We need a removable lid for the service window in the wing of a welding positioner. The window is 530 x 200 mm with 20 mm corners; take its centre as datum. The plate round it has eight M6 threads, at 92 and 277 mm either side of centre, in two rows 113 mm above and below. A 5 mm foam gasket lies between, with 3 mm steel rings round the screws that set its squeeze. Fixed lips run along the top and bottom, 130 mm from centre. The lid keeps out dust, water and weld spatter and carries no other load. It comes off for service by hand. Quantity: 240 a year.

A flat sheet is enough, since the steel rings take the screw force and the foam does the sealing. I use 2 mm S235, laser-cut and powder coated. It's light enough to hold in one hand while the screws go in.

At 580 x 250 mm it laps the window by 25 mm all round, which gives the foam a full-width seat and puts the screws outside the opening. That leaves 5 mm to the lips above and below, so it lifts out without scraping paint. The eight holes are 6.6 mm for M6 and lie 12 to 13 mm from the edges. Their pitch along the lid is about 185 mm, which keeps the thin sheet pressed on the foam between screws. Corners are rounded to 6 mm for the hands.

The model, in build123d:

```python
"""Wing cover."""

from build123d import *

CLEARANCE = {3: 3.4, 4: 4.5, 5: 5.5, 6: 6.6, 8: 9, 10: 11, 12: 13.5, 16: 17.5}
UP = (Align.CENTER, Align.CENTER, Align.MIN)


def grid_of(xs, ys):
    return [(x, y) for y in ys for x in xs]


def both(size):
    return (-size, size)


def above(spots, z):
    return [Pos(x, y, z) for x, y in spots]


COVER_L = 580
COVER_H = 250
COVER_T = 2
COVER_R = 6
COVER_SPOTS = grid_of((-277, -92, 92, 277), both(113))


def cut_round(d, low, high, spots=((0, 0),)):
    with Locations(*above(spots, low)):
        Cylinder(d / 2, high - low, align=UP, mode=Mode.SUBTRACT)


length = COVER_L
height = COVER_H
t = COVER_T
spots = COVER_SPOTS
window = None
hole = CLEARANCE[6]

with BuildPart() as plate:
    with BuildSketch():
        RectangleRounded(length, height, COVER_R)
        if window:
            RectangleRounded(*window, 20, mode=Mode.SUBTRACT)
    extrude(amount=t)
    cut_round(hole, 0, t, spots)

result = plate.part
```
